- A cable bundle 25 mm thick rolls and slides round a robot's base as it turns through 340°. This part keeps it off the cast iron floor.
- Datum: the turning axis, on the floor of the ring-shaped room.
- Flat floor from radius 95 to 147.5, with fillets beyond both.
- Bundle centre at radius 128. It never lies between 190° and 240°.
- Floor threads: M5 at radius 122, at 195° and 235°; button heads.
- Four drain holes, 9 mm, at radius 100, must stay open.
- A tongue passes 5 mm above the floor.
- Warm cable, some water and dust; 300 a year.

Low friction against a cable jacket and little height are what count, so I cut the ring from 1.52 mm acetal sheet. It needs no lubricant and leaves 3.5 mm under the tongue.

The bundle covers radii 115.5 to 140.5. The ring runs from 105 to 146, so the cable always has plastic under it. The inner edge clears the drain holes by 0.5 mm, and the outer edge stays 1.5 mm inside the fillet, so the ring lies flat.

Both screws sit in the sector that the bundle never reaches, so their heads cannot rub it. They are only 40° apart, which leaves the rest of the ring free to grow. Over 268 mm and 30 K acetal grows about 0.9 mm, less than the gap at the far edge. The holes are 5.5 mm.

The part in FreeCAD (millimetres):

```python
"""Glide ring."""

import math
import FreeCAD as App
import Part
from FreeCAD import Vector

CLEAR = {3: 3.4, 4: 4.5, 5: 5.5, 6: 6.6, 8: 9, 10: 11, 12: 13.5}


def polar(r, angle, centre=(0, 0)):
    return centre[0] + r * math.cos(math.radians(angle)), centre[1] + r * math.sin(math.radians(angle))


GLIDE_RING, GLIDE_T, GLIDE_THREADS = (210, 292), 1.52, [polar(122, a) for a in (195, 235)]

glide = Part.makeCylinder(GLIDE_RING[1] / 2, GLIDE_T)
tools = [Part.makeCylinder(GLIDE_RING[0] / 2, GLIDE_T + 2, Vector(0, 0, -1))]
for x, y in GLIDE_THREADS:
    tools.append(Part.makeCylinder(CLEAR[5] / 2, GLIDE_T + 2, Vector(x, y, -1)))

result = glide.cut(tools)
Part.show(result)
```
